Small wheels carry the rear of a treadmill's deck and let the machine be rolled away when it is tipped.

Requirements:
- It turns on a fixed M8 steel bolt between two bracket legs that are 21 mm apart.
- The bracket's closed end is 23 mm from the bolt axis. On the floor side its legs reach 11 mm past the axis, and the tread must stand out at least 8 mm further.
- Load is up to 1,800 N while somebody runs. Under load it rolls only about 20 mm, when the incline changes. Rolling the machine away puts about 400 N on each wheel.
- Nobody will ever oil it, and it picks up dust and carpet fibres.
- Four per machine, 80,000 a year.

With no oil and little rolling, the wheel can be its own bearing. I mould it in PA6, which runs dry on a steel bolt. At 1,800 N the bore sees 1,800 / (8 x 20) = 11 MPa once the bolt bears on its whole length. The bore's taper lets it bear only near the middle at first; over half the length that is 1,800 / (8 x 10) = 22.5 MPa. The middle gives way by 0.13 mm at most before the ends carry too, which does this wheel no harm, so the pressure is acceptable for such short, slow movements.

The diameter is 44 mm, which leaves 1 mm to the closed end of the bracket and puts the tread 11 mm beyond the legs. The width of 20 mm leaves 0.5 mm on each side.

A solid disc would sink and cool slowly, so there is a rim about 3 mm thick, a 6 mm web in the middle, and a hub. The mould parts at the mid-plane, and everything tapers away from there. The bore does too, from about 8.2 mm in the middle to 8.5 mm at the ends. The tread's edges are rounded by 1.5 mm for carpet.

The runner's load sets the web's thickness. Between hub and floor it carries 1,800 N on a strip about as wide as the hub. At 3 mm that would be 1,800 / (14.6 x 3) = 41 MPa at every footfall; PA6 that has taken up moisture yields at about 45 MPa. At 6 mm it is 1,800 / (14.6 x 6) = 21 MPa, less than half the yield. The price is cooling time: a 6 mm web takes about four times as long as a 3 mm one. Being twice as thick as the rim, it also leaves a shallow sink mark round the middle of the tread, far less than a solid disc would, and a wheel that rolls so little can bear that.

The part in CadQuery (millimetres):

```python
"""Wheel."""

import cadquery as cq


def mirrored(half):
    """The corners of an outline that is symmetric about y = 0."""
    return half + [(x, -y) for x, y in reversed(half) if y]


WHEEL_D = 44
WHEEL_W = 20


def circles(radius):
    return lambda e: e.geomType() == "CIRCLE" and abs(e.radius() - radius) < 0.01


r, w = WHEEL_D / 2, WHEEL_W / 2
result = (
    cq.Workplane("XZ")
    .polyline(mirrored([(r, 0), (r - 0.2, w), (r - 3, w), (r - 3.2, 3), (7.3, 3), (7, w), (4.25, w), (4.12, 0)]))
    .close()
    .revolve(360, (0, 0, 0), (0, 1, 0))
    .edges().filter(circles(r - 0.2)).fillet(1.5)
    .edges().filter(circles(r - 3.2)).fillet(0.8)
    .edges().filter(circles(7.3)).fillet(1)
)
```
